Between a servo motor and its strain wave gear sits a flange that joins both to the side plate of a robot's shoulder; 24 are needed a year. Measured from the motor's face, with the gear on the negative side, the motor's 50 mm bore and four M4 screws on a 70 mm circle meet it at 0, its 8 mm shaft needs an 8 × 22 × 7 bearing from −1 to 6 and an 8 × 18 × 5 seal from −7, the side plate with a 94 mm bore and eight M4 threads on 103 mm lies at −12, and the gear at −15, with a 55.96 mm pilot 2 mm high and six M5 screws on 82 mm. The gear reacts with up to 120 Nm, and its grease must not reach the motor or leak out.

Everything here must share one axis, so the part is turned, from 6061-T6 bar.

A 93.96 mm spigot, 3 mm long, centres it in the side plate. On the other side a 49.92 mm boss centres the motor and holds the front bearing. The bearing's seat is 22.02 mm, which leaves room for retaining compound. A 12 mm hole lets the shaft through to the gear.

Two barriers keep the grease in: the lip seal in an 18 mm seat, and a 60 × 1.5 O-ring in a groove of the face on which the gear sits, 60 mm inside, 63.8 mm outside and 1.2 mm deep. Right round the gear's pilot, that groove would be a plain step, but would cost the gear its centring: 1.2 mm of groove and a 0.3 mm chamfer would leave only 0.5 mm of the 2 mm pilot in its 56 mm bore, and the pilot's own chamfer takes 0.3 mm of that. So a 2 mm wall parts groove and bore, the bore starts at the gear's face, and 1.4 mm of the pilot is left between the chamfers to centre the gear.

By friction at 0.15, 120 Nm asks 3.3 kN from each of the six M5 screws and 1.9 kN from each of the eight M4, which both sizes give easily. The rim is 112 mm across and 12 mm thick. The gear's threads are blind, 9.5 mm deep, so they open no path for grease.

The part in CadQuery (millimetres):

```python
"""Shoulder flange."""

import math
import cadquery as cq

LEAD = 0.3  # lead-in chamfer of the turned edges
PLAY = 0.04
BOND = 0.02  # room for retaining compound
PITCH = {4: 0.7, 5: 0.8}
CLEARANCE = {4: 4.5}
DRILL_POINT = 140
FLANGE_D, FLANGE_T, FLANGE_CIRCLE, FLANGE_SPIGOT = 112, 12, 103, 94

# Motor; z = 0 is the mounting face
MOTOR_FLANGE, MOTOR_CIRCLE, MOTOR_SCREW = 8, 70, 4
STATOR, SEAL = 50, 18
BEARING = (8, 22, 7)

ADAPTER_T = 15
ADAPTER_BOSS = 6
ADAPTER_SPIGOT = 3
SEAL_Z = -7
GEAR_PILOT = 2
CORD_GROOVE = (1.9, 1.2)
CORD_WALL = 2  # parts the O-ring's groove from the pilot's bore, so that the bore starts at the gear's face

# Strain wave gear
GEAR_PILOT_D, GEAR_CIRCLE, GEAR_SCREWS, GEAR_SCREW = 56, 82, 6, 5


def tapped(screw, depth):
    """Cutter for a blind tapped hole, down from the origin."""
    pitch = PITCH[screw]
    r, pilot = screw / 2, (screw - pitch) / 2
    drilled = depth + 3 * pitch
    point = pilot / math.tan(math.radians(DRILL_POINT / 2))
    return (
        cq.Workplane("XZ")
        .polyline([(0, 0), (r, 0), (r, -depth), (pilot, -depth), (pilot, -drilled), (0, -drilled - point)])
        .close()
        .revolve(360, (0, 0), (0, 1))
        .val()
    )


bottom = -ADAPTER_T
spigot_r, spigot_z = (FLANGE_SPIGOT - PLAY) / 2, ADAPTER_SPIGOT - ADAPTER_T
flange_r = FLANGE_D / 2
boss_r = STATOR / 2 - PLAY
groove_in = GEAR_PILOT_D / 2 + CORD_WALL
groove_out = groove_in + CORD_GROOVE[0]
floor = CORD_GROOVE[1] - ADAPTER_T
pilot_r, pilot_z = GEAR_PILOT_D / 2, GEAR_PILOT + 0.5 - ADAPTER_T
shaft_r = (BEARING[0] + 4) / 2
seal_r = SEAL / 2
bearing_r, bearing_z = (BEARING[1] + BOND) / 2, ADAPTER_BOSS - BEARING[2]

section = [
    # groove in the gear's face
    (groove_in - LEAD, bottom), (groove_in, bottom + LEAD),
    (groove_in, floor), (groove_out, floor),
    (groove_out, bottom + LEAD), (groove_out + LEAD, bottom),
    # outside
    (spigot_r - LEAD, bottom), (spigot_r, bottom + LEAD),
    (spigot_r, spigot_z),
    (flange_r - LEAD, spigot_z), (flange_r, spigot_z + LEAD),
    (flange_r, -LEAD), (flange_r - LEAD, 0),
    (boss_r, 0),
    (boss_r, ADAPTER_BOSS - LEAD), (boss_r - LEAD, ADAPTER_BOSS),
    # bore
    (bearing_r + LEAD, ADAPTER_BOSS), (bearing_r, ADAPTER_BOSS - LEAD),
    (bearing_r, bearing_z),
    (seal_r + LEAD, bearing_z), (seal_r, bearing_z - LEAD),
    (seal_r, SEAL_Z),
    (shaft_r + LEAD, SEAL_Z), (shaft_r, SEAL_Z - LEAD),
    (shaft_r, pilot_z + LEAD), (shaft_r + LEAD, pilot_z),
    (pilot_r, pilot_z),
    (pilot_r, bottom + LEAD), (pilot_r + LEAD, bottom),
]

flange = cq.Workplane("XZ").polyline(section).close().revolve(360, (0, 0), (0, 1))

motor_thread = tapped(MOTOR_SCREW, MOTOR_FLANGE + 1.2)
motor_holes = (
    cq.Workplane("XY")
    .polarArray(MOTOR_CIRCLE / 2, 45, 360, 4)
    .eachpoint(lambda loc: motor_thread.moved(loc), True)
)

cheek_holes = (
    cq.Workplane("XY")
    .polarArray(FLANGE_CIRCLE / 2, 0, 360, 8)
    .circle(CLEARANCE[4] / 2)
    .extrude(-FLANGE_T)
)

gear_thread = tapped(GEAR_SCREW, 9.5)
gear_holes = (
    cq.Workplane(cq.Plane(origin=(0, 0, -ADAPTER_T), xDir=(1, 0, 0), normal=(0, 0, -1)))
    .polarArray(GEAR_CIRCLE / 2, 0, 360, GEAR_SCREWS)
    .eachpoint(lambda loc: gear_thread.moved(loc), True)
)

result = flange.cut(motor_holes).cut(cheek_holes).cut(gear_holes)
```
